- A slip ring that takes welding current off a slowly turning steel shaft.
- Datum: the shaft's bare end face; distances run along the axis, positive toward the bearing.
- Shaft: 50 mm diameter, with a 1 mm chamfer round its end and an M12 thread in it. The bearing's inner ring begins at +45.
- Bearing housing: begins at +26, with a 90 mm bore.
- Two sprung shoes, 25 mm wide, press from opposite sides. They are centred at 0 and hollowed to 80 mm diameter.
- Current: 271 A through each shoe, 542 A in all, and it must not pass through the bearing.
- Speed: up to 78°/s, both ways.
- Graphite grease and workshop dust.
- 200 a year, two to a machine.

Current should enter at the shaft's clean end and leave at a smooth track. Copper carries it with little loss, and every face is round, so the ring is turned in one piece.

A floor 18 mm thick lies on the shaft's end, and an M12 screw through its 13.5 mm hole draws it tight. The contact face is about 1,670 mm², so 542 A is only 0.3 A/mm².

The 80 mm track runs from -18 to +18, past both edges of the 25 mm shoes, and stops 8 mm short of the housing. From there a 60 mm neck enters the housing's 90 mm bore. Its 50.1 mm bore guides the ring on the shaft.

The neck ends at 44.7, 0.3 mm short of the bearing. The screw therefore clamps the floor to the shaft and never loads the bearing.

CAD program (build123d, mm):

```python
"""Return ring. Its axis is z, positive toward the bearing; the shaft's bare end face lies at z = -40."""

import math
from build123d import *

X = Vector(1, 0, 0)
Y = Vector(0, 1, 0)
CLEARANCE = {3: 3.4, 4: 4.5, 5: 5.5, 6: 6.6, 8: 9, 10: 11, 12: 13.5, 16: 18}


def seat(origin, z, x=None):
    """A place whose z points along z."""
    return Plane(origin, x_dir=x or (Y if abs(Vector(z).X) > 0.9 else X), z_dir=z).location


TAIL_BEARING = (50, 90, 28)
TAIL_BEARING_X, TAIL_END_X, SLIP_D, SLIP_END_X = 5, -40, 80, -58


def outline(corners):
    """A face through corners (x, y), or (x, y, radius) where one is rounded."""
    points, turns = [Vector(c[0], c[1]) for c in corners], []
    for k, corner in enumerate(corners):
        here = points[k]
        if len(corner) < 3 or not corner[2]:
            turns.append((here,))
            continue
        a, b = (points[k - 1] - here).normalized(), (points[(k + 1) % len(points)] - here).normalized()
        half = math.acos(a.dot(b)) / 2
        leg = corner[2] / math.tan(half)
        turns.append((here + a * leg, here + (a + b).normalized() * corner[2] * (1 / math.sin(half) - 1), here + b * leg))
    return closed(turns)


def closed(turns):
    edges = []
    for turn, after in zip(turns, turns[1:] + turns[:1]):
        if len(turn) == 3:
            edges.append(Edge.make_three_point_arc(*turn))
        if (after[0] - turn[-1]).length > 1e-6:
            edges.append(Edge.make_line(turn[-1], after[0]))
    face = Face(Wire(edges))
    return face if face.normal_at().Z > 0 else -face


FLAT, SIDE = Location(), seat((0, 0, 0), -Y)


def turned(profile, place=FLAT, mode=Mode.ADD):
    """Revolves corners (diameter, z) about the z of place."""
    plane = Plane(place)
    revolve(place * SIDE * outline([(c[0] / 2, *c[1:]) for c in profile]), Axis(plane.origin, plane.z_dir), mode=mode)


bore, nose = TAIL_BEARING[0] + 0.1, TAIL_BEARING_X - 0.3
with BuildPart() as p:  # its floor is drawn onto the shaft's bare end and takes the weld current there; its nose stands off the bearing
    turned([(CLEARANCE[12], SLIP_END_X), (SLIP_D - 2, SLIP_END_X), (SLIP_D, SLIP_END_X + 1), (SLIP_D, -22), (60, -22), (60, nose),
            (bore + 1, nose), (bore, nose - 0.5), (bore, TAIL_END_X), (CLEARANCE[12], TAIL_END_X)])

result = p.part
```
